The control box of a site machine needs its bottom panel. The rest of the shell is 1.5 mm stainless: a front wall folded into two sides, with a 1.5 mm inside radius at the folds. The sides' inner faces are 197 mm apart. A lid frame of 3 mm stainless begins 115 mm behind the front wall's outer face. The panel must close the bottom against wet dust.

Positions are from the box's centre line (x) and the front wall's outer face (z), in mm. The panel carries:
- a power supply with M3 threads at x = -64 and 14, z = 22 and 62
- a bracket with M4 threads at x = 55.5 and 85.5, z = 62.5
- an M4 earth stud at x = -50, z = 100

Together they weigh under 1 kg. Screws go in from below. We build 300 boxes a year.

The panel fits inside the folded shell, so it measures 197 x 113.5 mm and reaches from the front wall to the lid frame. The two front corners are rounded to 1.5 mm to follow the folds. That leaves a close seam all round, which is welded to keep wet dust out.

It is 1.5 mm stainless 304, the same as the shell, so both sides of the seam melt alike along the front and the sides, and the steel needs no paint. The lid frame is twice as thick, so along the rear edge the welder keeps the arc mostly on the frame. Under 1 kg of equipment does not call for more.

One laser cut makes the outline and all seven holes: four of 3.4 mm for the supply, two of 4.5 mm for the bracket and one of 4.5 mm for the earth stud. They are plain clearance holes, because the threads are in the supply and the bracket. The panel stays flat, with no bends.

The model, in CadQuery:

```python
"""Box floor. Its y is the box's z; z = 0 is its inside face, and its thickness runs down from there, along +z."""

import cadquery as cq

CLEAR = {3: 3.4, 4: 4.5, 5: 5.5, 6: 6.6, 8: 8.5}
BOX_W = 200
BOX_D = 115
BOX_T = 1.5
SUPPLY_AT = (-25, 42)
SUPPLY_HOLES = (78, 40)
RAIL_AT, RAIL_SCREWS = (70.5, -1, 49), 30  # a rail on the bracket: its place and screw spacing
RAIL_BRACKET_T, RAIL_BRACKET_SCREW = 2.5, 16  # an angle bent from sheet
EARTH_AT = (-50, 100)
SIDES = (-1, 1)
SUPPLY_SCREWS = [(SUPPLY_AT[0] + a * SUPPLY_HOLES[0] / 2, SUPPLY_AT[1] + b * SUPPLY_HOLES[1] / 2) for a in SIDES for b in SIDES]
RAIL_BRACKET_Z = RAIL_AT[2] - RAIL_BRACKET_T
BRACKET_FOOT_HOLES = [(RAIL_BRACKET_SCREW, s * RAIL_SCREWS / 2, 4) for s in SIDES]
BRACKET_SCREWS = [(RAIL_AT[0] + y, RAIL_BRACKET_Z + x) for x, y, _ in BRACKET_FOOT_HOLES]
BOX_FLOOR_HOLES = [*[(*at, CLEAR[3]) for at in SUPPLY_SCREWS], *[(*at, CLEAR[4]) for at in (*BRACKET_SCREWS, EARTH_AT)]]
holes = BOX_FLOOR_HOLES

panel = (
    cq.Workplane("XY")
    .box(BOX_W - 2 * BOX_T, BOX_D - BOX_T, BOX_T, centered=(True, False, False))
    .translate((0, BOX_T, 0))
    .edges("|Z")
    .edges("<Y")
    .fillet(BOX_T)
)
for x, y, d in holes:
    panel = panel.cut(cq.Workplane("XY").moveTo(x, y).circle(d / 2).extrude(BOX_T))

result = panel
```
